A spraying drone's hub has two 3 mm plates with 48 mm between their inner faces. Below the lower one, four legs are bolted on. Design the piece that stands between the plates above each leg, so that both plates share the leg's moment.

- Four M4 screws pass from the upper plate through to the leg's socket, at ±13.3 mm both ways from the leg's bolt centre.
- A hard landing puts 90 N m into the joint.
- Arm clamps nearby leave a space 45 mm square.
- It sees damp air with some spray mist.
- Quantity: 1,200 a year, four per aircraft.

Between the plates the moment becomes tension in two screws and compression in the opposite wall: 90 N m / 29.8 mm = 3.0 kN. A square tube puts its metal right beside the screws, so I saw it from 6061-T6 box extrusion and anodise it. The only cut that matters is the 48 mm length.

The section is 35 mm square with a 2 mm wall. The 31 mm inside clears the 30.6 mm over the screws by 0.2 mm a side, so they run close into the corners and need no drilled holes. One wall of 35 x 2 mm carries the 3.0 kN at about 43 MPa, far below the alloy's yield. The corners have a 4 mm radius outside and 2 mm inside, and the inner radius still clears the screws.

CAD program (FreeCAD, mm):

```python
"""Leg post. Stands between the plates over a leg's socket, so that both take the leg's moment in their planes"""

import FreeCAD as App
import Part
from FreeCAD import Vector

ROOT_H = 24
LEG_POST, LEG_POST_WALL, LEG_POST_CORNER = 35, 2, 4


def rounded_box(size, height, radius):
    box = Part.makeBox(size, size, height, Vector(-size / 2, -size / 2, 0))
    uprights = [e for e in box.Edges if e.BoundBox.ZLength > height / 2]
    return box.makeFillet(radius, uprights)


outer = rounded_box(LEG_POST, 2 * ROOT_H, LEG_POST_CORNER)
inner = rounded_box(LEG_POST - 2 * LEG_POST_WALL, 2 * ROOT_H, LEG_POST_CORNER - LEG_POST_WALL)
post = outer.cut(inner)

result = post
Part.show(result)
```
